Each side of a tracked carrier has three 120 mm track rollers between two upright plates 90 mm apart, and this is the outer one. Measured rearwards from the deck's front edge and up from the ground, M16 axle bolts pass at 100, 390 and 680 mm, all 86 mm high; 40 mm square beams butt against the inner face at 280 and 560, centred 129 high; and the tensioner's stand is welded on the top edge, 165 high, from 50 to 186. The front roller carries up to 3.1 kN, shared by both plates, and the track, which lies on the rollers' rims and leaves the front one upwards at 51°, must never touch the plate; it works in mud, and 300 are needed a year.

The plate is a beam that hangs three axles from two cross beams, so I cut it from 8 mm S355 by laser, with all its holes in the same cut. Between the rollers it is 93 mm deep. Half the front roller's load, 1.55 kN, acts 160 mm from the first beam's face: 248 Nm on 11,500 mm³ is about 22 MPa.

Round each axle the lower edge drops in a lobe of 52 mm radius. That leaves 8 mm to the roller's rim, so the track stays clear, and 44 mm of steel round the 16.5 mm hole. Fillets of 15 mm join lobes and belly. The nose runs straight down into the front lobe, which keeps it inside the rising track. The beams end on the plain inner face and are welded there, so it needs no windows.

The model, in CadQuery:

```python
"""Outer track plate."""

import math

import cadquery as cq

PLATE = 8
CLEAR = {3: 3.4, 4: 4.5, 5: 5.5, 6: 6.6, 8: 9, 10: 11, 12: 13, 16: 16.5}
BAND_T = 11
LUG_H = 15
ROLLER_R = 60
ROLLER_Y0, ROLLER_PITCH = 100, 290  # the front roller is the tipping edge under the raised deck
ROLLER_YS = [ROLLER_Y0 + k * ROLLER_PITCH for k in range(3)]
ROLLER_Z = LUG_H + BAND_T + ROLLER_R
AXLE_BOLT = 16
FRAME_TOP = 165
FRAME_BELLY = 72
LOBE_R = 52

first, middle, last = ROLLER_YS
nose, tail = first - LOBE_R, last + LOBE_R
lobe_bottom = ROLLER_Z - LOBE_R
lobe_half = math.sqrt(LOBE_R**2 - (ROLLER_Z - FRAME_BELLY) ** 2)  # half width of a lobe at the belly line

plate = (
    cq.Workplane("YZ")
    .moveTo(nose, FRAME_TOP)
    .lineTo(nose, ROLLER_Z)
    .threePointArc((first, lobe_bottom), (first + lobe_half, FRAME_BELLY))
    .lineTo(middle - lobe_half, FRAME_BELLY)
    .threePointArc((middle, lobe_bottom), (middle + lobe_half, FRAME_BELLY))
    .lineTo(last - lobe_half, FRAME_BELLY)
    .threePointArc((last, lobe_bottom), (tail, ROLLER_Z))
    .lineTo(tail, FRAME_TOP)
    .close()
    .pushPoints([(y, ROLLER_Z) for y in ROLLER_YS])
    .circle(CLEAR[AXLE_BOLT] / 2)
    .extrude(PLATE / 2, both=True)
)
plate = plate.edges("|X").edges(">Z").edges(">Y").fillet(45)
plate = plate.edges("|X").filter(lambda e: abs(e.Center().z - FRAME_BELLY) < 1).fillet(15)

result = plate
```
